Cells in a 51.2 V module stand face to face on an earthed metal tray, and their cans are bare metal. Each can needs an insulating skin. Heights are from the can's underside.

- Can: 173.3 x 71.5 mm, corners R3.2, floor edge R2.4. The lid's top face is at 199.3 mm.
- Module bay: 173.7 x 71.7 mm over everything.
- Floor and all four sides must be covered without a gap, corners included.
- A separate insulating patch covers the lid and must overlap this skin by at least 3 mm all round.
- The lid has a filling cap whose edge comes within 4.7 mm of the can's long side. Keep off it.
- End plates press the broad faces with 2.9 kN. Heat must pass through the floor to the tray.
- 1,000,000 a year.

The bay leaves 0.2 mm across the thickness and 0.4 mm across the width. With one layer on each broad face and up to three on each narrow side, that allows film of 0.066 mm at most. Gussets on the broad faces would make the cell 71.8 mm thick, even in film of 0.05 mm.

I use self-adhesive polyester film, cut on a steel-rule die and folded closed round the can. It is 0.05 mm thick: 0.025 mm of polyester and as much adhesive. That much polyester still withstands over 1 kV, against the module's 51.2 V. It is thin enough to pass heat to the tray, and the clamp presses it with only about 0.1 MPa.

The flaps lap by 12 mm on both narrow sides, where the cell reaches 173.5 mm. At the floor's corners the film is folded as gussets and not cut, so no metal shows. But a gusset under its flap is three films deep, which the model leaves out. Film of 0.1 mm would reach 173.3 + 6 x 0.1 = 173.9 mm there, 0.2 mm too wide for the bay. With film of 0.05 mm, three layers reach 173.3 + 6 x 0.05 = 173.6 mm.

At the top the film folds 4 mm onto the lid all round. This gives the patch more than the 3 mm it needs and stops 0.7 mm short of the filling cap.

The model, in OpenSCAD:

```openscad
// Outer wrap.

$fn = 96;

FILM = 0.05;  // with its adhesive; the gussets under the flaps are three films deep
SEAM_Y = 7;  // the flaps lap on both narrow sides
LAP = 12;
LIP = 4;  // the wrap folds onto the lid all round, under the patch
LIP_R = 1;
CAN_W = 173.3;
CAN_T = 71.5;
CAN_R = 3.2;
FLOOR_R = 2.4;
CAN_Z = -199.3;  // the can's underside, from the lid's top face
eps = 0.01;

module rounded_rectangle(w, t, r) {
    offset(r = r) square([w - 2 * r, t - 2 * r], center = true);
}

// A box from z up to h, with corners of radius r and a rounded lower edge.
module tub(w, t, h, r, edge_r, z = 0) {
    steps = $fn / 4;
    profile = concat(
        [[0, z]],
        [for (i = [0 : steps])
            let (a = -90 + 90 * i / steps)
            [r - edge_r + edge_r * cos(a), z + edge_r + edge_r * sin(a)]],
        [[r, h], [0, h]]
    );
    hull()
        for (x = [-1, 1], y = [-1, 1])
            translate([x * (w / 2 - r), y * (t / 2 - r), 0])
                rotate_extrude() polygon(profile);
}

// A film folded up round a body and over its top, closed at the floor's corners;
// its flaps lap on the narrow sides.
module folded_film(w, t, h, r, edge_r) {
    // The gussets lie under the flaps and are drawn as one film with them
    difference() {
        union() {
            tub(w + 2 * FILM, t + 2 * FILM, h + FILM, r + FILM, edge_r + FILM, -FILM);
            translate([-w / 2 - 2 * FILM, SEAM_Y, edge_r])
                cube([w + 4 * FILM, LAP, h - edge_r]);
        }
        tub(w, t, h, r, edge_r);
    }
}

difference() {
    folded_film(CAN_W, CAN_T, -CAN_Z, CAN_R, FLOOR_R);
    // The lid stays open inside the lip
    translate([0, 0, -CAN_Z - eps])
        linear_extrude(FILM + 2 * eps)
            rounded_rectangle(CAN_W - 2 * LIP, CAN_T - 2 * LIP, LIP_R);
}
```
